The crosshead joins the piston rod of a model steam engine to its connecting rod, and slides in a brass tube of 12 mm bore. Take the cross pin's axis as datum. The piston rod's shoulder sits 9.5 mm above it; below the shoulder the rod has a 2.48 mm spigot 2 mm long, then M2.5 thread to 5.8 mm. The connecting rod's eye is 5.5 mm across and 2.4 mm thick. The pin is 2.96 mm thick, stepped to M2, with a 1.4 mm high head and a 1.6 mm nut, both 4 mm across flats. Head and nut must stay within 6 mm of the tube's axis. The tube ends 3.5 mm below the pin at the bottom of the stroke. Loads are 48 N up and down and 8.5 N sideways, at up to 1,200 rpm, with oil and some condensate. Fifty a year are made.

Phosphor bronze runs well in a brass tube, so I turn the crosshead from it, 11.96 mm in diameter for 0.04 mm of play. It reaches from 3.5 mm below the pin to 9.5 mm above it. That makes 13 mm of guided length, with the side load inside it.

A 3 mm slot takes the eye. Flats 7 mm apart leave 2 mm cheeks and bring the pin's head and nut inside the tube's bore. The near cheek has a 3 mm hole and the far one 2.2 mm. The pin's step seats on the far cheek, so tightening the nut can't pinch the slot shut.

The rod's hole is reamed to 2.5 mm for the first 3 mm, which centres the spigot, and tapped M2.5 below that. The rod ends 0.2 mm above the slot, clear of the eye. Outside and reamed seat are cut in one chucking to keep the rod in line.

The part in FreeCAD (millimetres):

```python
"""Crosshead."""

import FreeCAD as App
import Part
from FreeCAD import Vector

PLAY = 0.04
DRILL_GAP = 0.2
M2 = 2
M2_5 = 2.5
M2_CLEAR = M2 + DRILL_GAP
GUIDE_BORE = 12
CROSSHEAD_UP, CROSSHEAD_DOWN, CROSSHEAD_SLOT = 9.5, 3.5, 3
FORK_W = 7
PIN_D = 3


def fork_holes(at):
    """The pin's shoulder passes the near cheek and seats on the far one, so that its nut can't close the fork."""
    along = Vector(1, 0, 0)
    shoulder = Part.makeCylinder(PIN_D / 2, FORK_W / 2, at, along)
    return shoulder.fuse(Part.makeCylinder(M2_CLEAR / 2, FORK_W, at, along))


slot = Part.makeBox(
    CROSSHEAD_SLOT,
    GUIDE_BORE,
    2 * CROSSHEAD_DOWN,
    Vector(-CROSSHEAD_SLOT / 2, -GUIDE_BORE / 2, -CROSSHEAD_DOWN),
)
sides = [
    Part.makeBox(
        GUIDE_BORE,
        GUIDE_BORE,
        2 * CROSSHEAD_DOWN,
        Vector(x, -GUIDE_BORE / 2, -CROSSHEAD_DOWN),
    )
    for x in (-FORK_W / 2 - GUIDE_BORE, FORK_W / 2)
]

bottom = Vector(0, 0, -CROSSHEAD_DOWN)
length = CROSSHEAD_DOWN + CROSSHEAD_UP

head = Part.makeCylinder((GUIDE_BORE - PLAY) / 2, length, bottom)
head = head.cut(slot)
for side in sides:
    head = head.cut(side)
head = head.cut(Part.makeCylinder(M2_5 / 2, length, bottom))  # reamed for the rod's spigot, and tapped below that
head = head.cut(fork_holes(Vector(-FORK_W / 2, 0, 0)))

result = head
Part.show(result)
```
